- Carries two cable clamps on a robot's column, beside the shoulder. The lower one ends the twist of the turning axis; from the upper one a loop rises to the arm.
- Datum: lower edge of an upright pad, 36 high; x up, y sideways, z out from the pad.
- The pad spans y = -18 to 46, with M5 threads at (18, -10) and (18, 38).
- Lower clamp: centre (52, 14), close to the pad's plane, 76 long across the leads, M4 screws 64 apart.
- Upper clamp: centre (175, 0), seat 37 out, to keep the loop clear of the shoulder; 68 long, M4 screws 56 apart.
- Both clamps are 25 wide and stand upright. No nuts can be reached behind.
- The loop tugs with up to 200 N, at every stroke.
- 300 a year.

Two upright seats at different depths suggest a joggled strip. It is cut by laser from 4 mm sheet, and two opposite bends of 25° set the upper end out by 33 mm. With the sheet's own thickness, that clamp sits 37 mm from the pad.

The tug acts 157 mm above the screws. Across the foot, less its two holes, that gives 200 x 157 / 200 = 157 MPa. S355 keeps a factor of about 2.3 against yielding, where S235 would keep 1.5 under a load that returns with each stroke.

The strip is 68 mm wide for the upper clamp. Over its first 66 mm it widens to one side, because the lower clamp is longer and sits 14 mm off the middle. The M4 threads are cut straight into the sheet, so no nuts are needed. It is painted.

The model, in build123d:

```python
"""Harness bracket."""

import math
from collections import namedtuple
from build123d import *

def around(x, y, radius):
    return (x, y, radius, "centre")


def polar(radius, angle, centre=(0, 0)):
    return (centre[0] + radius * math.cos(math.radians(angle)), centre[1] + radius * math.sin(math.radians(angle)))


DRAFT = 1.2
STOCK = 3
LEAD_IN = 0.8
PITCH = {3: 0.5, 4: 0.7, 5: 0.8, 6: 1, 8: 1.25, 10: 1.5, 12: 1.75, 14: 1, 16: 2}
TAP_DRILL = {3: 2.5, 4: 3.3, 5: 4.2, 6: 5, 8: 6.8, 10: 8.5, 12: 10.2, 14: 13, 16: 14}
CLEARANCE = {3: 3.4, 4: 4.5, 5: 5.5, 6: 6.6, 8: 9, 10: 11, 12: 13.5, 16: 17.5}
BRACKET_SHEET = 4
BRACKET_BEND = 4
HARNESS_BENDS = (80, 158)
HARNESS_ANGLE = 25
HARNESS_LENGTH = 198
HARNESS_FOOT = (66, 52)
HARNESS_SCREWS = [(18, -10), (18, 38)]
RISER_CLAMP_AT = (52, 14)
LOOP_CLAMP_AT = (182, 0)
Saddle = namedtuple("Saddle", "radius high pitch length")
HOSE_SADDLE = Saddle(16, 28, 54, 68)
WIDE_SADDLE = Saddle(18, 38, 56, 68)
RISER_SADDLE = Saddle(22, 44, 64, 76)
Hole = namedtuple("Hole", "at out d depth tap thread ream sink", defaults=(0, 0, False, 0))
Facing = namedtuple("Facing", "at out d stock inner", defaults=(STOCK + 1, 0))
Bore = namedtuple("Bore", "at out d depth cored lead fit", defaults=(0, LEAD_IN, True))
Slot = namedtuple("Slot", "at out along width travel depth")
Bend = namedtuple("Bend", "start end angle radius")
UP = (0, 0, 1)


def outline(corners, inset=0.0):
    """A closed wire of straights and tangent arcs, counter-clockwise, drawn in by inset."""
    if sum(a[0] * b[1] - b[0] * a[1] for a, b in zip(corners, corners[1:] + corners[:1])) < 0:
        corners = corners[::-1]

    def heading(a, b):
        way = Vector(b[0] - a[0], b[1] - a[1])
        return way.normalized().rotate(Axis.Z, -math.degrees(math.asin((b[2] - a[2]) / way.length)))

    left = lambda v: Vector(-v.Y, v.X)
    posts = [(c[0], c[1], c[2] if len(c) > 3 else 0) for c in corners]
    ways = [heading(a, b) for a, b in zip(posts, posts[1:] + posts[:1])]
    arcs = []
    for k, corner in enumerate(corners):
        come, go, centre, radius = ways[k - 1], ways[k], Vector(corner[0], corner[1]), corner[2]
        turn = math.atan2(come.cross(go).Z, come.dot(go))
        if len(corner) > 3:
            turn, radius = turn % math.tau, radius - inset
        else:
            radius = math.copysign(max(radius - inset * math.copysign(1, turn), min(radius, 2) / 2), turn)
            centre += (left(come) + left(go)) * ((radius + inset) / (1 + come.dot(go)))
        arcs.append([centre - left(come).rotate(Axis.Z, math.degrees(turn) * f) * radius for f in (0, 0.5, 1)])
    edges = []
    for arc, following, way in zip(arcs, arcs[1:] + arcs[:1], ways):
        assert (following[0] - arc[2]).dot(way) > 0, f"radii overlap near {arc[2]}"
        edges += [Edge.make_three_point_arc(*arc), Edge.make_line(arc[2], following[0])]
    return Wire(edges)


def rounded_off(solid, levels, radius):
    edges = [e for e in solid.edges() if any(all(abs((e @ t).Z - z) < 1e-4 for t in (0, 0.5, 1)) for z in levels)]
    return solid.fillet(radius, edges) if radius else solid


def slab(corners, z0, z1, parting=None, inset=0.0, edge=0, draft=DRAFT, on=Plane.XY):
    """An outline extruded from z0 to z1: with draft from the parting, if one is given, and with its free edges rounded."""
    if parting is None:
        solid = Solid.extrude(Face(Pos(0, 0, z0) * outline(corners, inset)), (0, 0, z1 - z0))
    else:
        levels = [z0, parting, z1] if z0 < parting < z1 else [z0, z1]
        solid = Solid.make_loft([Pos(0, 0, z) * outline(corners, inset + abs(z - parting) * math.tan(math.radians(draft))) for z in levels], ruled=True)
    return on * rounded_off(solid, [z for z in (z0, z1) if z != parting], edge)


def spun(profile, on=Plane.XY):
    """A profile of (radius, z) turned about z."""
    return on * Solid.revolve(Face(Wire.make_polygon([(r, 0, z) for r, z in profile])), 360, Axis.Z)


def tapped(at, out, size, thread, through=False):
    return Hole(at, out, TAP_DRILL[size], thread + (0 if through else 2 * PITCH[size]), size, thread)


def cutter(feature):
    """The room that a facing, bore, slot or hole takes out of a piece."""
    if isinstance(feature, Slot):
        return slab([around(u * feature.travel / 2, 0, feature.width / 2) for u in (-1, 1)], -feature.depth, 0.5, on=Plane(feature.at, feature.along, feature.out))
    mouth = Plane(feature.at, z_dir=feature.out)
    if isinstance(feature, Facing):
        return spun([(feature.inner / 2, 0), (feature.d / 2, 0), (feature.d / 2, feature.stock), (feature.inner / 2, feature.stock)], mouth)
    r = feature.d / 2
    if isinstance(feature, Bore):
        top = [(r, -feature.lead), (r + feature.lead, 0), (r + feature.lead, 0.5)] if feature.lead else [(r, 0.5)]
        return spun([(0, -feature.depth), (r, -feature.depth), *top, (0, 0.5)], mouth)
    wall = [(0, -feature.depth - r * math.tan(math.radians(31))), (r, -feature.depth)]
    if feature.tap:
        wall += [(r, -feature.thread)] * (feature.thread < feature.depth) + [(feature.tap / 2, -feature.thread)]
    top = wall[-1][0]
    wall += [(top, top - feature.sink / 2), (feature.sink / 2, 0), (feature.sink / 2, 0.5)] if feature.sink else [(top, 0.5)]
    return spun([*wall, (0, 0.5)], mouth)


def machine(*groups):
    """Cuts each group of features out of the piece that is being built."""
    for features in groups:
        add([cutter(f) for f in features], mode=Mode.SUBTRACT)


Sheet = namedtuple("Sheet", "thick outline holes windows bends taps", defaults=((), (), (), ()))


def k_factor(radius, thick):
    return 0.38 if radius <= thick else 0.43 if radius <= 3 * thick else 0.5


def allowance(angle, radius, thick):
    return math.radians(abs(angle)) * (radius + k_factor(radius, thick) * thick)


def bend_frame(bend):
    way = (Vector(bend.end) - Vector(bend.start)).normalized()
    return Plane((Vector(bend.start) + Vector(bend.end)) / 2, (-way.Y, way.X, 0), UP).location


def bend_move(bend, thick):
    """Where a bend takes its flap."""
    half, centre = allowance(bend.angle, bend.radius, thick) / 2, thick + bend.radius if bend.angle > 0 else -bend.radius
    return bend_frame(bend) * Pos(-half, 0, centre) * Rot(0, -bend.angle, 0) * Pos(-half, 0, -centre) * bend_frame(bend).inverse()


def on_flap(bend, point):
    local = (bend_frame(bend).inverse() * Pos(*point)).position
    return local.X > 0 and abs(local.Y) < math.dist(bend.start, bend.end) / 2


def folded_place(sheet, point):
    """Where a point on the blank's upper face comes to lie."""
    place = Pos(*point, sheet.thick)
    for bend in reversed(sheet.bends):
        place = bend_move(bend, sheet.thick) * place if on_flap(bend, point) else place
    return place


def sheet_taps(sheet):
    planes = [(Plane(folded_place(sheet, p)), size) for p, size in sheet.taps]
    return [tapped(tuple(f.origin), tuple(f.z_dir), size, sheet.thick + 2, True) for f, size in planes]


def across(x, width, angle, radius, way=1):
    return Bend((x, way * width / 2), (x, -way * width / 2), angle, radius)


def holes_for(points, size):
    return [(p, CLEARANCE[size]) for p in points]


saddle_taps = lambda at, angle=0, saddle=HOSE_SADDLE: [(polar(v * saddle.pitch / 2, 90 + angle, at), 4) for v in (-1, 1)]
STRIP = WIDE_SADDLE.length / 2
HARNESS_BRACKET = Sheet(BRACKET_SHEET, [(0, -STRIP, 6), (HARNESS_LENGTH, -STRIP, 6), (HARNESS_LENGTH, STRIP, 6), (HARNESS_FOOT[0], STRIP, 4), (*HARNESS_FOOT, 4), (0, HARNESS_FOOT[1], 6)], holes_for(HARNESS_SCREWS, 5), (),
                        [across(x, 2 * STRIP, way * HARNESS_ANGLE, BRACKET_BEND) for x, way in zip(HARNESS_BENDS, (1, -1))],
                        saddle_taps(RISER_CLAMP_AT, saddle=RISER_SADDLE) + saddle_taps(LOOP_CLAMP_AT, saddle=WIDE_SADDLE))
sheet = HARNESS_BRACKET

t, flaps = sheet.thick, []
with BuildPart() as blank:
    with BuildSketch():
        add(Face(outline(sheet.outline)))
        for point, d in sheet.holes:
            with Locations(point):
                Circle(d / 2, mode=Mode.SUBTRACT)
        for window in sheet.windows:
            add(Face(outline(window)), mode=Mode.SUBTRACT)
    extrude(amount=t)
flat = blank.part
for bend in reversed(sheet.bends):
    half, width, frame = allowance(bend.angle, bend.radius, t) / 2, math.dist(bend.start, bend.end), bend_frame(bend)
    beyond = lambda x: frame * Solid.make_box(300, width + 0.2, t + 2, Plane((x, -width / 2 - 0.1, -1)))
    centre, way, move = t + bend.radius if bend.angle > 0 else -bend.radius, -math.copysign(1, bend.angle), bend_move(bend, t)
    knee = Solid.revolve(Face(Wire.make_polygon([(-half, v * width / 2, z) for v, z in ((-1, 0), (1, 0), (1, t), (-1, t))])), abs(bend.angle), Axis((-half, 0, centre), (0, way, 0)))
    middle = tuple(frame.position)[:2]
    flaps = [(p, move * s if on_flap(bend, p) else s) for p, s in flaps] + [(middle, move * (flat & beyond(half))), (middle, frame * knee)]
    flat = flat - beyond(-half)
with BuildPart() as part:
    add([flat, *(s for _, s in flaps)])
    if sheet.taps:
        machine(sheet_taps(sheet))

result = part.part
```
